- Carries the pivot pin of a cart's wheel rocker, and one foot of the deck frame above it.
- Datum: x = 0 is the part's middle, y = 0 the pin's axis (y ahead), z = 0 the base plate's top.
- Pin: across at z = 29, shank Ø20 × 54. A shoulder bears at x = −27.5; a washer and end screw draw it tight from the other side.
- Rocker: the flange of its bush, Ø35, turns against the same face as the shoulder, with 0.2 mm of end play.
- Base plate, 6 mm thick: locating holes of 6.02 at (0, 27) and (0, −47); M6 threads at (±18, 31) and (±18, −51).
- Locating pins, 6 × 20, pressed into the block: a round one at y = 27 and one with a diamond head at y = −47, which takes up the error of pitch.
- Frame foot: underside at z = 58, with 6.6 holes at (±20, 14) and (±20, −34).
- Load: 1,350 N upward from the rocker, centred at x = −48, and a 70 Nm twist about z when the wheels skid.
- Cover wall at x = 43.5.
- 400 a year, half of them for the cart's left side, where each x above changes its sign.

The rocker hangs beside the block, so its load also tilts the pin: 1,350 N × 48 mm = 65 Nm about the block's middle. In a skid the 70 Nm twist tilts it sideways as well, and the two make √(65² + 70²) = 96 Nm. A bore right through the 55 mm width keeps the edge pressure near 8 MPa in steady running and 11 MPa in a skid, which 6061 takes without a liner. The block is 1 mm wider than the pin's shank is long, so the end screw clamps the shoulder home.

It is milled to 55 × 98 × 58. The bore, its shoulder seat and both standing faces come from one set-up, because they decide how square the wheel runs. On the left side the shoulder bears on the opposite face, so that one is milled parallel to the first within 0.02 mm.

Four counterbored holes take M6 × 55 screws down into the plate. At 4 kN each and friction of 0.2 they hold about 140 Nm of twist, so the locating pins carry none. Those pins sit in press seats 14 mm deep in the underside. Four blind M6 threads in the top take the frame's foot; their core holes end 2 mm above the bore's top.

The model, in FreeCAD:

```python
"""Pivot block. z = 0 stands on the base plate, under the middle of the pin's bore; the frame stands on its top."""

import FreeCAD as App
import Part
from FreeCAD import Vector

SKIRT_Z = 40
BASE_T = 6
BASE_TOP = SKIRT_Z + BASE_T
CASTER_H = 100
POCKET_T = 4
RAIL_X, INNER_CROSS_Y = 255, 145
FOOT_T = 8
POST_Z = CASTER_H + POCKET_T + FOOT_T
WHEEL_D = 150
AXLE_Z = WHEEL_D / 2
PIVOT_Y = -135
HANGER_X = 226
DOWEL_L = 20
DOWEL_PILOT = 5.8
DOWEL_FIT = (5.98, 6.02)
BUSH_FLANGE = (35, 1.5)
PIN_D = 20
BLOCK_X = HANGER_X + BUSH_FLANGE[1]  # the pivot block's inboard face
BLOCK_W, BLOCK_L, BLOCK_H, BLOCK_NOSE = 2 * (RAIL_X - BLOCK_X), 98, POST_Z - FOOT_T - BASE_TOP, 39
BLOCK_SCREWS, BLOCK_DOWELS, BLOCK_CBORE, BLOCK_THREAD = (36, (31, -51)), (27, -47), 9, 14  # along the block, from the pivot
PIVOT_FOOT_HOLES = (40, 48)
CBORE_D = 11
CLEAR = {3: 3.4, 4: 4.5, 5: 5.5, 6: 6.6, 8: 9}  # clearance holes, ISO 273
PITCH = {3: 0.5, 4: 0.7, 5: 0.8, 6: 1, 8: 1.25}
DOWN = Vector(0, 0, -1)


def grid(across, along, at=(0, 0)):
    """The four corners of a hole pattern."""
    return [(at[0] + i * across / 2, at[1] + j * along / 2) for i in (1, -1) for j in (1, -1)]


def pair(across, at=(0, 0)):
    return [(at[0] + i * across / 2, at[1]) for i in (1, -1)]


BLOCK_HOLES = [p for y in BLOCK_SCREWS[1] for p in pair(BLOCK_SCREWS[0], (0, y))]


def blind(d, depth):
    """The cutter for a blind tapped hole below z = 0: the thread, and the core hole three pitches deeper."""
    thread = Part.makeCylinder(d / 2, depth, Vector(0, 0, 0), DOWN)
    core = Part.makeCylinder(round(d - PITCH[d] + 0.001, 1) / 2, depth + 3 * PITCH[d], Vector(0, 0, 0), DOWN)
    return thread.fuse(core).removeSplitter()


def dowel_hole(depth):
    """The cutter for a dowel's press seat below z = 0: reamed, and drilled a little deeper."""
    reamed = Part.makeCylinder(DOWEL_FIT[0] / 2, depth, Vector(0, 0, 0), DOWN)
    drilled = Part.makeCylinder(DOWEL_PILOT / 2, depth + 2, Vector(0, 0, 0), DOWN)
    return reamed.fuse(drilled).removeSplitter()


block = Part.makeBox(BLOCK_W, BLOCK_L, BLOCK_H, Vector(-BLOCK_W / 2, BLOCK_NOSE - BLOCK_L, 0))

# the pin's bore, with a lead-in at each end
bore_z = AXLE_Z - BASE_TOP
block = block.cut(Part.makeCylinder(PIN_D / 2, BLOCK_W, Vector(-BLOCK_W / 2, 0, bore_z), Vector(1, 0, 0)))
for side in (1, -1):
    block = block.cut(
        Part.makeCone(PIN_D / 2 + 0.5, PIN_D / 2, 0.5, Vector(side * BLOCK_W / 2, 0, bore_z), Vector(-side, 0, 0))
    )

for x, y in BLOCK_HOLES:
    top = Vector(x, y, BLOCK_H)
    block = block.cut(Part.makeCylinder(CLEAR[6] / 2, BLOCK_H, top, DOWN))
    block = block.cut(Part.makeCylinder(CBORE_D / 2, BLOCK_CBORE, top, DOWN))

for x, y in grid(*PIVOT_FOOT_HOLES, (0, -INNER_CROSS_Y - PIVOT_Y)):
    block = block.cut(blind(6, BLOCK_THREAD).translated(Vector(x, y, BLOCK_H)))

for y in BLOCK_DOWELS:
    cutter = dowel_hole(DOWEL_L - BASE_T)
    cutter.Placement = App.Placement(Vector(0, y, 0), App.Rotation(Vector(1, 0, 0), 180))
    block = block.cut(cutter)

result = block.removeSplitter()
Part.show(result)
```
